- Carries the rotor of a four-pole alternator and takes a diesel's 1,165 N m at 1,500 rev/min, with higher peaks in a short circuit.
- Positions in mm from the engine housing's face, positive toward the tail:
  - drive discs and hub: bore 80, -39.6 to 65
  - fan: bore 85, 65 to 135
  - rotor core: bore 100, 265 to 645
  - exciter core: bore 70, 790 to 840
  - rectifier: bore 65, 864 to 872, held by a 65 x 2.5 circlip
  - ball bearing: bore 50, 900 to 927
- Keys, width x length, all in line: 22 x 56 centred at 8 and at 100, 28 x 200 at 455, 20 x 40 at 817.
- Flywheel and bearing support it. The rotor weighs about 2.5 kN (estimate) and runs with a 2 mm air gap.
- Free room ends at -70 and 939.
- 300 a year.

Six bores of different size have to reach their places, so the diameters fall from a 112 mm collar toward both ends. The core slides on from the tail and stops at the collar; the fan comes from the drive end, and the hub shuts it in.

I turn it from C45 bar on the tailstock and grind only the seats. Hub, fan, cores and rectifier get 0.09 mm of interference. Undercuts 3 mm long let the grinding wheel run out; the unground steps end in 2 mm fillets. A 2 mm lead-in starts each piece straight. The centre holes open as 60° cones, from 13.2 mm at the face to 6.3 mm at a depth of 6 mm. If they opened at 90°, a 60° tailstock centre would bear only on their inner edge.

The hub's keyway, 9 mm deep, leaves a 71 mm circle. With the full torque on it, 16 x 1,165,000 / (3.14 x 71³) = 17 MPa, which leaves room for short-circuit peaks.

Stiffness matters more for the air gap. A plain 80 mm shaft would sag 2,500 x 953³ / (48 x 210,000 x 2.0 million) = 0.11 mm. This one is 100 mm under the core and sags less.

The part in build123d (millimetres):

```python
"""Rotor shaft. Hub, fan and cores are keyed and shrunk on; the bearing seat is k5."""

import math
from build123d import *

DISC_X = -39.6
HUB_SEAT, FAN_SEAT, CORE_SEAT, EXCITER_SEAT, RECTIFIER_SEAT = 80, 85, 100, 70, 65
ROTOR_FAN_X = 65
ROTOR_FAN_L = 70
HUB_X1 = ROTOR_FAN_X  # the hub shuts the fan in against its shoulder
STACK_X = 265
STACK_L = 380
EXCITER_X = 790
RECTIFIER_X = 864
RECTIFIER_T = 8
CIRCLIP_X = RECTIFIER_X + RECTIFIER_T
CIRCLIP_GROOVE_D = 62
CIRCLIP_GROOVE_W = 2.65
BEARING_X = 900
BEARING_BORE = 50
BEARING_W = 27
COLLAR_D, COLLAR_L, LEAD_IN, UNDERCUT, SHAFT_FILLET = 112, 20, (2, 1), (3, 0.6), 2  # lead-in, undercut: long, off the diameter
CENTRE_D, CENTRE_SINK, CENTRE_L = 6.3, 13.2, 14
SHRINK_FIT = 0.09  # interference of hub, fan, rectifier and both cores
# steps: start, end, diameter, ground or not; from a shaft end toward the collar; ground seats have their interference
DRIVE_STEPS = [(DISC_X, HUB_X1, HUB_SEAT + SHRINK_FIT, True), (HUB_X1, ROTOR_FAN_X + ROTOR_FAN_L, FAN_SEAT + SHRINK_FIT, True),
               (ROTOR_FAN_X + ROTOR_FAN_L, STACK_X - COLLAR_L, 95, False)]
TAIL_STEPS = [(BEARING_X + BEARING_W, BEARING_X, BEARING_BORE + 0.01, True), (BEARING_X, BEARING_X - 20, 60, False),
              (BEARING_X - 20, RECTIFIER_X, RECTIFIER_SEAT + SHRINK_FIT, True), (RECTIFIER_X, EXCITER_X, EXCITER_SEAT + SHRINK_FIT, True),
              (EXCITER_X, STACK_X + STACK_L, 85, False), (STACK_X + STACK_L, STACK_X, CORE_SEAT + SHRINK_FIT, True)]
# keys, ISO 773 form A: x, seat, width, height, length, depth in the shaft
HUB_KEY, FAN_KEY = (8, HUB_SEAT, 22, 14, 56, 9), (100, FAN_SEAT, 22, 14, 56, 9)
CORE_KEY, EXCITER_KEY = (STACK_X + STACK_L / 2, CORE_SEAT, 28, 16, 200, 10), (EXCITER_X + 27, EXCITER_SEAT, 20, 12, 40, 7.5)
KEYS = (HUB_KEY, FAN_KEY, CORE_KEY, EXCITER_KEY)
X, Y, Z = Vector(1, 0, 0), Vector(0, 1, 0), Vector(0, 0, 1)
AXES = {"X": (Plane.YZ, X), "Y": (Plane.XZ, Y), "Z": (Plane.XY, Z)}


def rounded_line(points, radii, closed):
    """A wire through the points, with each corner rounded by its radius."""
    corners = []
    for k, (p, r) in enumerate(zip(points, radii)):
        if not r:
            corners.append((p,))
            continue
        a, b = (points[k - 1] - p).normalized(), (points[(k + 1) % len(points)] - p).normalized()
        half = math.acos(a.dot(b)) / 2
        run = r / math.tan(half)
        corners.append((p + a * run, p + (a + b).normalized() * (r / math.sin(half) - r), p + b * run))
    edges = []
    for k, corner in enumerate(corners):
        if (k or closed) and (corners[k - 1][-1] - corner[0]).length > 1e-6:
            edges.append(Edge.make_line(corners[k - 1][-1], corner[0]))
        if len(corner) == 3:
            edges.append(Edge.make_three_point_arc(*corner))
    return Wire(edges)


def outline(*corners):
    """A closed sketch through corners (u, v) or (u, v, radius)."""
    if sum(a[0] * b[1] - a[1] * b[0] for a, b in zip(corners, corners[1:] + corners[:1])) < 0:
        corners = corners[::-1]
    return Face(rounded_line([Vector(*c[:2]) for c in corners], [c[2] if len(c) > 2 else 0 for c in corners], True))


def rect(u0, u1, v0, v1, r=0):
    return outline((u0, v0, r), (u1, v0, r), (u1, v1, r), (u0, v1, r))


def centred(w, h, u=0, v=0, r=0):
    return rect(u - w / 2, u + w / 2, v - h / 2, v + h / 2, r)


def disc(d, u=0, v=0):
    return Face(Wire.make_circle(d / 2, Plane((u, v, 0))))


def pierced(sketch, *openings):
    return Face(sketch.outer_wire(), [o.outer_wire() for o in openings])


def ring(outside, bore, u=0, v=0):
    return pierced(disc(outside, u, v), disc(bore, u, v))


def pad(axis, start, end, *sketches, mode=Mode.ADD):
    """Extrudes sketches along an axis, from start to end."""
    plane, way = AXES[axis]
    seat = Location(way * min(start, end)) * plane.location
    extrude([seat * s for s in sketches], amount=abs(end - start), dir=way, mode=mode)


def pocket(axis, start, end, *sketches):
    pad(axis, start, end, *sketches, mode=Mode.SUBTRACT)


def turned(axis, *profile, at=(0, 0, 0), mode=Mode.ADD):
    """Revolves corners (along the axis, diameter[, radius]) about the axis through 'at'."""
    way = AXES[axis][1]
    plane = Plane(at, x_dir=way, z_dir=X if axis == "Z" else Z)
    revolve(plane.location * outline(*[(c[0], c[1] / 2, *c[2:]) for c in profile]), Axis(at, way), mode=mode)


def shaft_side(steps):
    """Corners from a shaft end to the collar: each step has a lead-in, and an undercut if it is ground, else a fillet."""
    corners = []
    for start, end, d, ground in steps:
        way = math.copysign(1, end - start)
        corners += [(start, d - LEAD_IN[1]), (start + way * LEAD_IN[0], d)]
        corners += ([(end - way * UNDERCUT[0], d), (end - way * UNDERCUT[0], d - UNDERCUT[1]), (end, d - UNDERCUT[1])] if ground
                    else [(end, d, SHAFT_FILLET)])
    return corners + [(end, COLLAR_D - LEAD_IN[1]), (end + way * LEAD_IN[0], COLLAR_D)]


def centre_hole(x, way):
    point = CENTRE_D / 2 / math.tan(math.radians(59))
    sink = (CENTRE_SINK - CENTRE_D) / 2 / math.tan(math.radians(30))  # a cone of 60 degrees, as the tailstock's centre
    return [(x + way * (CENTRE_L + point), 0), (x + way * CENTRE_L, CENTRE_D), (x + way * sink, CENTRE_D), (x, CENTRE_SINK)]


drive_end = centre_hole(DRIVE_STEPS[0][0], 1) + shaft_side(DRIVE_STEPS)
tail_end = centre_hole(TAIL_STEPS[0][0], -1) + shaft_side(TAIL_STEPS)
with BuildPart() as part:
    turned("X", *drive_end, *tail_end[::-1])
    pocket("X", CIRCLIP_X, CIRCLIP_X + CIRCLIP_GROOVE_W, ring(EXCITER_SEAT, CIRCLIP_GROOVE_D))
    for x, seat, w, h, length, deep in KEYS:
        pocket("Z", seat / 2 - deep, seat, centred(length, w, x, 0, w / 2))

result = part.part
```
